- Top and front skin of a tug's nose, carrying its controls. Indoors; 120 a year.
- Datum: x from centreline, y forward, z above floor.
- Welded between side sheets, inner faces x = ±207.5. Outline (y, z): 223/210, 520/210, 660/180, 755/125, 755/64.
- Roof: flush hatch 364 x 200, centre y = 401; hinge screws M4 at x = ±75, ±105, y = 281.5. Chassis screws M6 at x = ±200, y = 260, 490; M8 at y = 410.
- Aerial M12: x = -105, 45 down from the y = 520 edge.
- Steep panel (x/down from its top edge): 22 mm devices at 172/68, 134/68, 88/64, -80/68, -118/68, -168/68; meter 36 x 26 at -96/29, M3 at ±24.
- Scanner hood 110 wide, from 10 down the panel to z = 120; M4 at x = ±29, z = 109.
- Front: sensor ovals 33 x 21 at x = ±150, z = 100; 10 mm grommet hole at x = 110, z = 92.

Four faces meet along straight edges, so I fold them from one sheet: no seams to weld and grind between them, and every opening is laser-cut while the sheet is flat. It is 2.5 mm S235, 415 mm wide, with three bends of 12°, 18° and 60°, then welded to the sides and coated with them.

The scanner's opening runs through the sharpest bend. It is 113 mm wide, 1.5 mm clear of the hood on each side.

The hatch opening is 1 mm larger all round than the hatch. Device holes are 22.3 mm with a 3.2 mm notch, which keeps buttons from turning. The meter's window has 0.3 mm of play on each side.

The screws into the chassis have to meet threads in another weldment, so their holes are generous: 8 mm for M6 and 10 mm for M8.

The model, in OpenSCAD:

```openscad
// Nose cover. Roof, bonnet, control panel and front in one sheet, drawn in its place.

$fn = 96;
eps = 0.05;

function grid(xs, ys) = [for (y = ys, x = xs) [x, y]];
function both(size) = [size, -size];

CLEAR_M3 = 3.4;  // ISO 273 medium
CLEAR_M4 = 4.5;
WIDTH = 420;
SHEET = 2.5;  // thickness
SHEET_R = 3;  // inside bend radius
PORT = [33, 21, 8];
PANEL_HOLE = 22.3;  // IEC 60947-5-1, with its key notch
PANEL_KEY = [3.2, 24.1];
ROOF_Y = 223;
NOSE_KNEE = 520;
PANEL_Y = 660;
NOSE_Y = 755;
NOSE_TOP = 210;
NOSE_HEM = 64;
NOSE_FALL = 12;
NOSE_SLOPE = 30;
PANEL_Z = NOSE_TOP - (PANEL_Y - NOSE_KNEE) * tan(NOSE_FALL);
NOSE_BROW = PANEL_Z - (NOSE_Y - PANEL_Y) * tan(NOSE_SLOPE);
NOSE_LINE = [[NOSE_Y, NOSE_BROW], [PANEL_Y, PANEL_Z], [NOSE_KNEE, NOSE_TOP]];
ROOF_SCREWS = grid(both(200), [260, 490]);
ROOF_HOLE = 8;
PANEL = [  // x, and down the slope
    [172, 68],   // start
    [134, 68],   // reset
    [88, 64],    // lamp
    [-80, 68],   // halt
    [-118, 68],  // selector
    [-168, 68],  // stop
];
METER = [36, 26];
METER_AT = [-96, 29];
METER_SCREWS = grid(both(24), [0]);
NOSE_SONARS = grid(both(150), [100]);
AERIAL_AT = [-105, 45];  // x, and down from the knee
AERIAL_D = 12;
HOOD_W = 110;
HOOD_GAP = 1.5;
HOOD_OPENING = 10;
HOOD_SILL = 120;
HOOD_SCREWS = grid(both(29), [109]);
GROMMET_AT = [110, 92];  // for the bumper's lead
GROMMET_HOLE = 10;
HATCH = [364, 200];
HATCH_Y = 401;
HATCH_R = 5;
HATCH_GAP = 1;
LEAF_HOLES = grid(both(15), [19]);
HATCH_HINGES = grid(both(90), [HATCH_Y - (HATCH[1] + HATCH_GAP) / 2]);
EYE_HOLE = 10;
INSIDE = 194;
SIDE_T = 12;
EYES = [-60, 410];

NOSE_EYES = grid(both(INSIDE + SIDE_T / 2), [EYES[1]]);
FIXED_LEAF_SCREWS = [for (h = HATCH_HINGES, l = LEAF_HOLES) [h[0] + l[0], h[1] - l[1]]];

// An oval of four arcs.
module oval(size) {
    a = size[0] / 2;
    b = size[1] / 2;
    r = size[2];
    big = (pow(a - r, 2) + b * b - r * r) / (2 * (b - r));
    offset(r = r)
        intersection_for(s = both(1))
            translate([0, s * (big - b)]) circle(big - r, $fn = 360);
}

// The section of the bent sheet, y and z.
module strip() {
    run = 20;  // past both ends, trimmed off again
    module core()
        offset(delta = -SHEET_R - SHEET)
            polygon(concat(
                [[NOSE_Y, NOSE_HEM - run]],
                NOSE_LINE,
                [[ROOF_Y - run, NOSE_TOP], [ROOF_Y - run, NOSE_HEM - run]]
            ));

    intersection() {
        difference() {
            offset(r = SHEET_R + SHEET) core();
            offset(r = SHEET_R) core();
        }
        translate([ROOF_Y, NOSE_HEM])
            square([NOSE_Y - ROOF_Y + run, NOSE_TOP - NOSE_HEM + run]);
    }
}

module panel_hole() {
    key = PANEL_KEY[1] - PANEL_HOLE / 2;
    circle(d = PANEL_HOLE);
    translate([-PANEL_KEY[0] / 2, -key]) square([PANEL_KEY[0], key]);
}

// Cuts an outline through the sheet below z = 0.
module cut()
    translate([0, 0, -SHEET - eps]) linear_extrude(SHEET + 2 * eps) children();

module holes(places, d)
    cut() for (p = places) translate(p) circle(d = d);

// Places given as x and y, on the roof.
module on_roof()
    translate([0, 0, NOSE_TOP]) children();

// Places given as x and height, on the nose's front, seen from its inner face.
module on_front()
    translate([0, NOSE_Y - SHEET, 0]) rotate([90, 0, 0]) children();

// Places given as x and the way down, on the bonnet or the control panel.
module on_bonnet()
    translate([0, NOSE_KNEE, NOSE_TOP]) rotate([-NOSE_FALL, 0, 0]) children();

module on_slope()
    translate([0, PANEL_Y, PANEL_Z]) rotate([-NOSE_SLOPE, 0, 0]) children();

// Extrudes a section of y and z to both sides of the middle.
module across(width)
    rotate([90, 0, 90]) linear_extrude(width, center = true) children();

// the hood's opening runs through the brow
module hood_opening() {
    function at(z) = [
        PANEL_Y + HOOD_OPENING * cos(NOSE_SLOPE) + z * sin(NOSE_SLOPE),
        PANEL_Z - HOOD_OPENING * sin(NOSE_SLOPE) + z * cos(NOSE_SLOPE)
    ];
    over = at(2 * SHEET);
    under = at(-2 * SHEET);
    across(HOOD_W + 2 * HOOD_GAP)
        polygon([
            under,
            [under[0], HOOD_SILL],
            [NOSE_Y + SHEET, HOOD_SILL],
            [NOSE_Y + SHEET, over[1]],
            over
        ]);
}

difference() {
    across(WIDTH - 2 * SHEET) strip();

    on_roof() {
        cut()
            translate([0, HATCH_Y])
                offset(r = HATCH_R + HATCH_GAP)
                    square([HATCH[0] - 2 * HATCH_R, HATCH[1] - 2 * HATCH_R], center = true);
        holes(ROOF_SCREWS, ROOF_HOLE);
        holes(NOSE_EYES, EYE_HOLE);
        holes(FIXED_LEAF_SCREWS, CLEAR_M4);
    }

    on_slope() {
        cut() {
            for (p = PANEL) translate(p) panel_hole();
            translate(METER_AT) square([METER[0] + 0.6, METER[1] + 0.6], center = true);
        }
        translate(METER_AT) holes(METER_SCREWS, CLEAR_M3);
    }

    hood_opening();

    on_front() {
        cut() for (p = NOSE_SONARS) translate(p) oval(PORT);
        holes([GROMMET_AT], GROMMET_HOLE);
        holes(HOOD_SCREWS, CLEAR_M4);
    }

    on_bonnet() holes([AERIAL_AT], AERIAL_D + 0.5);
}
```
